A small robot takes its lithium battery from the side. This part is the compartment: it guides the pack onto a socket and holds the door. Datum: middle of the mouth, x across, y up from the steel floor, z outward.

- Pack: 69 wide, 38 high, 56 deep, 0.33 kg. A plug shroud of 12.2 x 7.2 stands 13 out of its back, 9.5 to one side of its middle and 7 above it.
- Panel socket: two screws 19 apart, meeting the end of the shroud.
- Door: two hooks 8 wide at x = ±15 catch under the floor's inner face 13 deep. A sprung latch 12 wide catches in the roof 3.5 deep.
- Steel floor: M3 threads at x = ±43.5, z = -9 and -49; a 4.1 hole and a slot, both 2 deep, at x = ±30, z = -29.
- Room: 62 deep, but the socket's mounting may go 15 deeper below y = 40; 65 high; x within ±41, or ±60 at floor level.
- All sizes in mm; 3,000 a year.

Because it surrounds lithium cells, I mould it in flame-retardant ABS. It is a box with 2 mm walls, 54 mm high, whose core draws out of the mouth. The 0.6 degree draft works as a funnel: 71 mm wide at the mouth, just under 70 mm at the back, for a 69 mm pack.

Rails at x = ±24 carry the pack 4 mm above the floor, so the door's hooks pass beneath it, and upper rails leave 0.6 mm over it. Windows in floor and roof catch the hooks and the latch.

The back wall has an opening for the shroud. Since that sits off centre, an upside-down pack cannot reach the socket. Two bosses 11.5 mm long stand behind the wall, so that the socket meets the shroud's end.

The floor widens into feet with four screw seats. Two pegs locate the box before the screws go in.

The part in build123d (millimetres):

```python
"""Bay liner."""

from math import radians, tan
from build123d import *

CLEARANCE = 16
PIN_DRAFT = 0.6


def both_sides(*points):
    return [(x, s * y) for x, y in points for s in (-1, 1)]


SHEET = 2
BASE_TOP = CLEARANCE + SHEET
M3_CLEAR = 3.4
HATCH_TOP = 72
BAY_DEPTH = 58
BAY_W = 71
BAY_WALL = 2
BAY_DRAFT = 0.6
BAY_H = HATCH_TOP - BASE_TOP
BAY_FEET, BAY_RAIL_X, BAY_RAIL_H = both_sides((43.5, 20)), 24, 4
BAY_PEG_X, BAY_PEG_D = 30, 4
HOOK_X = 15
HOOK_W = 8
HOOK_L = 13
HOOK_PLAY = 0.3
LATCH_W = 12
LATCH_CATCH = 3.5
PACK, PACK_NOSE = (69, 56, 38), (12.2, 7.2, 13)  # six 18650 cells with their protection board at one end, and the shroud that holds the whole XT30 behind them
BAY_SOCKET_X, BAY_SOCKET_Z, BAY_SOCKET_PITCH = 9.5, 32, 19
BAY_BOSS = PACK_NOSE[2] - BAY_WALL + 0.5
ON_FLOOR = (Align.CENTER, Align.CENTER, Align.MIN)
CUT = Mode.SUBTRACT


def slope(angle):
    return tan(radians(angle))


def round_feature(d, start, end, draft=0.0, mode=Mode.ADD):
    """A boss or hole along z, d across at start, that narrows by its draft toward end."""
    h = abs(end - start)
    radii = (d / 2, d / 2 - h * slope(draft))[::1 if end > start else -1]
    with Locations((0, 0, min(start, end))):
        return Cone(*radii, h, align=ON_FLOOR, mode=mode) if draft else Cylinder(d / 2, h, align=ON_FLOOR, mode=mode)


def block(x0, x1, y0, y1, z0, z1, mode=Mode.ADD):
    with Locations(((x0 + x1) / 2, (y0 + y1) / 2, (z0 + z1) / 2)):
        return Box(abs(x1 - x0), abs(y1 - y0), abs(z1 - z0), mode=mode)


def profile(plane, points):
    """A closed outline of straight lines on that plane."""
    with BuildSketch(plane) as sketch:
        with BuildLine():
            Polyline(*points, close=True)
        make_face()
    return sketch.sketch


BAY_BACK = -BAY_DEPTH - BAY_WALL
BAY_SOCKET_SCREWS = [(BAY_SOCKET_X + i * BAY_SOCKET_PITCH / 2, BAY_SOCKET_Z) for i in (-1, 1)]
BAY_FOOT_HOLES = [(i * x, y - BAY_DEPTH / 2) for x, y in BAY_FEET for i in (-1, 1)]
PACK_Y = BAY_WALL + BAY_RAIL_H


def bay_room():
    with BuildPart() as part:
        for z in (0, -BAY_DEPTH):
            less = -z * slope(BAY_DRAFT)
            with BuildSketch(Plane.XY.offset(z)):
                with Locations((0, BAY_H / 2)):
                    RectangleRounded(BAY_W - 2 * less, BAY_H - 2 * BAY_WALL - 2 * less, 1.5)
        loft()
    return part.part


def catch_windows():
    with BuildPart() as part:
        for x in (-HOOK_X, HOOK_X):
            block(x - HOOK_W / 2 - 0.5, x + HOOK_W / 2 + 0.5, 0, BAY_WALL + 1, -HOOK_L - 4, HOOK_PLAY - HOOK_L)
        block(-LATCH_W / 2 - 0.5, LATCH_W / 2 + 0.5, BAY_H - BAY_WALL - 1, BAY_H, -LATCH_CATCH - 4, HOOK_PLAY - LATCH_CATCH)
    return part.part


def foot_seats():
    """Spot faces and holes for the liner's four screws."""
    with BuildPart() as part:
        with Locations(*[Pos(x, 0, z) * Rot(-90, 0, 0) for x, z in BAY_FOOT_HOLES]):
            round_feature(8, BAY_H, BAY_WALL, PIN_DRAFT)
            round_feature(M3_CLEAR + 0.2, 0, BAY_WALL)
    return part.part


side, less = BAY_W / 2 + BAY_WALL, -BAY_BACK * slope(BAY_DRAFT)
with BuildPart() as part:
    extrude(profile(Plane.YZ, [(0, 0), (BAY_WALL + 0.2 + less, 0), (BAY_WALL + 0.2, BAY_BACK), (0, BAY_BACK)]), amount=BAY_W, both=True)
    foot = BAY_FEET[0][0] + 5
    extrude(profile(Plane.XZ, [(-foot, 0), (foot, 0), (foot - less, BAY_BACK), (less - foot, BAY_BACK)]), amount=BAY_H, dir=(0, 1, 0), mode=Mode.INTERSECT)
    extrude(profile(Plane.XZ, [(-side, 0), (side, 0), (side - less, BAY_BACK), (less - side, BAY_BACK)]), amount=BAY_H, dir=(0, 1, 0))
    add([bay_room(), catch_windows()], mode=CUT)
    for x in (-BAY_RAIL_X, BAY_RAIL_X):  # rails under and over the pack, with a lead-in
        for root, tip, rise in ((1, PACK_Y, 1), (BAY_H - 1, PACK_Y + PACK[2] + 0.6, -1)):
            with BuildPart(mode=Mode.PRIVATE) as rail:
                extrude(profile(Plane.YZ.offset(x), [(root, -2), (tip - rise * 0.5, -8), (tip, -BAY_DEPTH - 1), (root, -BAY_DEPTH - 1)]), amount=2, both=True)
                extrude(profile(Plane.XZ, [(x - 0.5, 0), (x + 0.5, 0), (x + 0.5 + less, BAY_BACK), (x - 0.5 - less, BAY_BACK)]), amount=BAY_H, dir=(0, 1, 0), mode=Mode.INTERSECT)
            add(rail.part)
    add(foot_seats(), mode=CUT)
    with Locations(*[Pos(x, 0, -BAY_DEPTH / 2) * Rot(90, 0, 0) for x in (-BAY_PEG_X, BAY_PEG_X)]):  # pegs into the base plate
        round_feature(BAY_PEG_D - 0.05, 0, SHEET - 0.2, 2)
    with Locations(*BAY_SOCKET_SCREWS):
        round_feature(5.6, BAY_BACK, BAY_BACK - BAY_BOSS, 1)
        round_feature(1.85, BAY_BACK - BAY_BOSS, -BAY_DEPTH - 1, PIN_DRAFT, CUT)
    with Locations((BAY_SOCKET_X, BAY_SOCKET_Z, BAY_BACK)):
        Box(PACK_NOSE[0] + 0.8, PACK_NOSE[1] + 1.2, BAY_WALL, align=ON_FLOOR, mode=CUT)

result = part.part
```
